An actuator's motor drives its gearbox through a hardened pinion with 17 teeth, module 0.8, pressure angle 20°. Design the wheel that it drives, for a reduction of about 3.1 to 1 with the axes 28 mm apart, within 0.05.

The wheel is pressed on a 10.02 mm shaft seat, against a shoulder. A parallel key, 3 x 3 x 6 mm, stands out to 6.2 mm from the shaft's axis. Ahead of the shoulder there are 7.2 mm up to a fixed bronze bush flange, with the shaft midway in its end play of 0.2 mm each way. The pinion's teeth reach from 0.8 mm behind the shoulder to 7.7 mm ahead of it. On the side away from the pinion a clutch hub, 18 mm across, turns on an axis 32.8 mm away.

The pinion runs at 3,000 rpm. An overload clutch limits the wheel's torque to an estimated 1.0 Nm. The gears are greased for life and work at -20 to +55 °C. Annual need: 4,000.

With 17 teeth on the pinion, the centre distance gives 2 x 28 / 0.8 - 17 = 53 teeth, a ratio of 3.12. The wheel is 44 mm across its tips and passes the clutch hub with 32.8 - 9 - 22 = 1.8 mm to spare.

It is 7 mm wide. That leaves 0.2 mm to the fixed flange with the shaft midway. When the shaft floats fully forward, the wheel's face touches the flange, but only lightly, since spur teeth give no thrust and the bronze is greased. Over the whole play the wheel stays inside the length of the pinion's teeth, so they wear evenly across its face.

The tooth load is only 1.0 / 0.0212 = 47 N. Wear matters more, because the pinion is hard and fast, so the wheel is 16MnCr5, hobbed and case hardened. The bore is ground to 10 mm afterwards, which restores the press fit. Sharp ends would give no lead-in for the 0.02 mm of interference, so both have a 0.3 mm chamfer. With it the wheel starts square on the seat and clears the corner at the shoulder.

The keyway is broached right through, and its roof at 6.4 mm clears the key by 0.2 mm. I leave the disc solid. It weighs about 73 g, and pockets would cost another operation to save a small part of that.

The model, in build123d:

```python
"""Lay wheel."""

from math import acos, cos, pi, radians, sin, tan
from build123d import *

MODULE, PRESSURE_ANGLE, BACKLASH = 0.8, 20, 0.05
WHEEL_TEETH = 53
WHEEL_W = 7
GEAR_BORE = 10
LEAD_IN = 0.3  # chamfer at both ends of the bore, for the press fit and the shoulder's corner
KEY_W = 3
KEY_ROOF = 6.4


def rod(d, z0, z1, mode=Mode.ADD):
    """A round step between two heights."""
    with Locations((0, 0, (z0 + z1) / 2)):
        Cylinder(d / 2, abs(z1 - z0), mode=mode)


def bore(d, z0, z1):
    rod(d, z0, z1, Mode.SUBTRACT)


def tip_diameter(teeth):
    return MODULE * (teeth + 2)


def gear_outline(teeth):
    """Involute teeth, the first on +X."""
    pitch, angle = MODULE * teeth / 2, radians(PRESSURE_ANGLE)
    base, root, tip = pitch * cos(angle), pitch - 1.25 * MODULE, tip_diameter(teeth) / 2
    start, flank = max(base, root - 0.1), []
    for step in range(6):
        r = start + (tip - start) * (step / 5) ** 1.5
        roll = acos(base / r)
        half = (pi * MODULE / 2 - BACKLASH) / (2 * pitch) + tan(angle) - angle - tan(roll) + roll
        flank.append((r * cos(half), r * sin(half)))
    with BuildSketch() as tooth:
        with BuildLine():
            Line((0, 0), flank[0])
            Spline(*flank)
            mirror(about=Plane.XZ)
            ThreePointArc(flank[-1], (tip, 0), (flank[-1][0], -flank[-1][1]))
        make_face()
    with BuildSketch() as gear:
        Circle(root)
        with PolarLocations(0, teeth):
            add(tooth.sketch)
    return gear.sketch


def keyed_bore(length):
    bore(GEAR_BORE, 0, length)
    Box(KEY_ROOF, KEY_W, length, align=(Align.MIN, Align.CENTER, Align.MIN), mode=Mode.SUBTRACT)


with BuildPart() as wheel:
    extrude(gear_outline(WHEEL_TEETH), WHEEL_W)
    keyed_bore(WHEEL_W)
    with Locations(Location((0, 0, 0)), Location((0, 0, WHEEL_W), (180, 0, 0))):
        Cone(GEAR_BORE / 2 + LEAD_IN, GEAR_BORE / 2 - 0.1, LEAD_IN + 0.1,
             align=(Align.CENTER, Align.CENTER, Align.MIN), mode=Mode.SUBTRACT)

result = wheel.part
```
